The rear deck of a quadcopter (60 a year) carries two 3.2 kg battery packs, up to 72 N each, and keeps rain off the electronics; x and y count from the aircraft's middle, y aft, and heights from the metal frame plate. It screws to the plate with M4 at (±84, 71), (±98, 149), and to the hull's rim, 8 mm high, with 2.9 mm thread-forming screws at (±28, 239). Packs centred on x = ±98 slide in from behind, floors at 10 mm, each on two L-shaped runners 28 mm off its centre, 3 to 10 mm high and from y = 78 to 190; at y = 214 each drops a 5 mm sprung pin (x = 87, -109) and takes an M4 thumb screw (x = 109, -87), while 42 mm wide sockets from y = -10 to 17 are screwed down with the same 2.9 mm screws 25 mm either side at y = 3, and the canopy's wall seals at y = 13.7, with M4 at x = ±14, 22 mm high.

Rails, seals, ramps and screw posts all belong to one surface, and 60 a year don't pay for a mould this size. So the tray is one powder print in PA12.

The deck is 2 mm thick and lies on the hull's rim. It doesn't carry the packs alone: the posts under the M4 screws and the front of the inner rails stand on the metal plate.

Each rail's slot follows the L-shaped runner with 0.3 mm of play. It opens to 1.3 mm at the rail's end and 3 mm at the tail, so a pack finds its way in. A ramp lifts the sprung pin, which then drops into a 5.6 mm hole by itself.

A sill 12 mm high runs across the front, where the canopy seals, and sends rain over the sides. Kerbs 3 mm high round the socket shelves turn any drips outboard.

Brass inserts take the thumb screws and the canopy's two rear screws. The rails stay unpainted to keep their fit.

The model, in build123d:

```python
"""Battery tray. Rear deck with the packs' rails and the shelves of their sockets, which are bedded in sealant.
A sill across its whole front stands 12 high inside the canopy's rear wall, and sends the deck's rain over the sides.
Here z = 0 lies 28 below the top of the metal frame plate, from which the brief counts its heights."""

from build123d import *

clear = {2: 2.4, 2.5: 2.9, 3: 3.4, 4: 4.5, 5: 5.5}  # clearance holes
pilot_d = 2.4
insert_d, insert_length = 5, 6  # heat-set inserts M4
plate_t, plate_gap = 3, 50
plate_out = plate_gap / 2 + plate_t
tray_spots, tail_spots = [(84, 71), (98, 149)], [(28, 239)]
hull_plan = [(54, -250), (67, -242), (141, -108), (161, 58), (138, 112), (138, 215), (118, 245)]
shell_t = 2
hull_top = 36
canopy_rear = 17
tail_y = hull_plan[-1][1]
gasket_gap = 1
pack_x = 98
deck_top, sill_x, sill_t, sill_top, sill_screw = 38, 148.5, 1.6, 50, (14, 50)
pack_bottom = deck_top
runner_x, runner_z, runner_y, rail_end, rail_play = 28, 31, (78, 190), 206, 0.3
catch_y = 214
catch_x = 11
plunger_pin_d = 5
plunger_reach = 5
plunger_play = 0.6


def both(spots):
    """The spots and their mirror images across the middle line."""
    return [(side * x, *rest) for x, *rest in spots for side in ((1, -1) if x else (1,))]


def mirrored(half):
    """A closed outline from its right half."""
    return [*half, *[(-x, y) for x, y in reversed(half)]]


def outline(points, grow=0.0, radius=0.0):
    """A face through the points, grown or shrunk, with rounded corners."""
    area = sum(a[0] * b[1] - a[1] * b[0] for a, b in zip(points, [*points[1:], points[0]]))
    with BuildSketch() as face:
        Polygon(*(points if area > 0 else points[::-1]), align=None)
        if grow:
            offset(amount=grow, kind=Kind.INTERSECTION)
        if radius:
            fillet(face.vertices(), radius)
    return face.sketch


def block(x, y, z):
    """A box between two values on each axis."""
    return Solid.make_box(x[1] - x[0], y[1] - y[0], z[1] - z[0], Plane((x[0], y[0], z[0])))


def rod(d, start, end):
    start, end = Vector(start), Vector(end)
    return Solid.make_cylinder(d / 2, (end - start).length, Plane(start, z_dir=end - start))


def posts(d, spots, z0, z1):
    return [rod(d, (x, y, z0), (x, y, z1)) for x, y in spots]


def hull_face(grow=0.0):
    return outline(mirrored(hull_plan), grow, 5 + max(grow, -3))


def runner_way(side, *sections):
    """An L-shaped runner under a pack, or its slot, through sections (y, how much it is grown there)."""
    shape = [(runner_x - 5, runner_z), (runner_x + 3, runner_z), (runner_x + 3, pack_bottom + shell_t), (runner_x, pack_bottom + shell_t), (runner_x, runner_z + 3), (runner_x - 5, runner_z + 3)]
    with BuildPart() as runner:
        for y, grow in sections:
            with BuildSketch(Plane.XZ.offset(-y)):
                add(outline([(side * x, z) for x, z in shape], grow))
        loft(ruled=True)
    return runner.part


socket_w = 42
socket_holes = both([(25, 3)])
shelf_w = 64
sill_y, sill_block = canopy_rear - shell_t - 0.3 - gasket_gap, (42, 8, sill_screw[1] + 6)  # the sill's rear face; width, depth and top of the block for the canopy's screws
plunger_spots, thumb_spots = ([(side * pack_x + x, catch_y) for side in (1, -1)] for x in (-catch_x, catch_x))

sill_front, (block_w, block_l, block_top) = sill_y - sill_t, sill_block
with BuildPart() as tray:
    with BuildSketch(Plane.XY.offset(hull_top)):
        add(hull_face())
        split(bisect_by=Plane.XZ.offset(-canopy_rear - 0.4), keep=Keep.BOTTOM)
        for x, w, l in both([(pack_x, shelf_w, 31), (0, 2 * sill_x, canopy_rear + 1 - sill_front)]):
            with Locations((x, canopy_rear + 1 - l / 2)):
                Rectangle(w, l)
    extrude(amount=deck_top - hull_top)
    add([block((-sill_x, sill_x), (sill_front, sill_y), (deck_top, sill_top)), block((-block_w / 2, block_w / 2), (sill_y - block_l, sill_y), (sill_top - 6, block_top))])
    add(posts(13, both(tray_spots), plate_out, hull_top) + posts(11, thumb_spots, plate_out + 2, hull_top))
    for x in (pack_x, -pack_x):
        # a kerb round the shelf's front and inner side sends any drip outboard
        add(block((x - shelf_w / 2, x + shelf_w / 2), (canopy_rear - 30, sill_front), (deck_top, deck_top + 3)))
        add(block((x - shelf_w / 2 + 1.5 * (x > 0), x + shelf_w / 2 - 1.5 * (x < 0)), (canopy_rear - 28.5, sill_front), (deck_top, deck_top + 3)), mode=Mode.SUBTRACT)
        add(block((x - socket_w / 2 - 0.3, x + socket_w / 2 + 0.3), (sill_front, sill_y), (deck_top, sill_top)), mode=Mode.SUBTRACT)
        add(posts(7, [(x + a, b) for a, b in socket_holes], hull_top - 6, hull_top))
        add(posts(pilot_d, [(x + a, b) for a, b in socket_holes], hull_top - 6, deck_top), mode=Mode.SUBTRACT)
        for side in (1, -1):
            add(block((x + side * (runner_x - 1) - 6.5, x + side * (runner_x - 1) + 6.5), (runner_y[0] - 2, rail_end), (plate_out, hull_top)))
            with Locations((x, 0, 0)):  # the slot flares at the rail's mouth and again at the tail
                add(runner_way(side, (runner_y[0], rail_play), (rail_end - 8, rail_play), (rail_end, 1.3), (tail_y - 14, 1.3), (tail_y + 1, 3)), mode=Mode.SUBTRACT)
    for x, y in plunger_spots:  # a ramp lifts the pack's plunger, which then drops into its hole
        add(block((x - 6, x + 6), (y - 6, tail_y), (plate_out + 2.5, hull_top)))
        with BuildSketch(Plane.YZ.offset(x)):
            add(outline([(y + 9, deck_top), (tail_y, deck_top), (tail_y, deck_top - plunger_reach - 0.6)]))
        extrude(amount=plunger_pin_d / 2 + 1.5, both=True, mode=Mode.SUBTRACT)
    add(posts(plunger_pin_d + plunger_play, plunger_spots, plate_out, deck_top) + posts(clear[3], both(tail_spots), hull_top, deck_top), mode=Mode.SUBTRACT)
    add(posts(8.2, both(tray_spots), plate_out + 4, deck_top) + posts(clear[4], both(tray_spots), plate_out, deck_top), mode=Mode.SUBTRACT)
    add(posts(insert_d, thumb_spots, deck_top - insert_length, deck_top) + posts(4.2, thumb_spots, plate_out, deck_top), mode=Mode.SUBTRACT)
    for x, z in both([sill_screw]):
        add([rod(insert_d, (x, sill_y - insert_length, z), (x, sill_y, z)), rod(4.2, (x, sill_y - block_l + 0.8, z), (x, sill_y, z))], mode=Mode.SUBTRACT)

result = tray.part
```
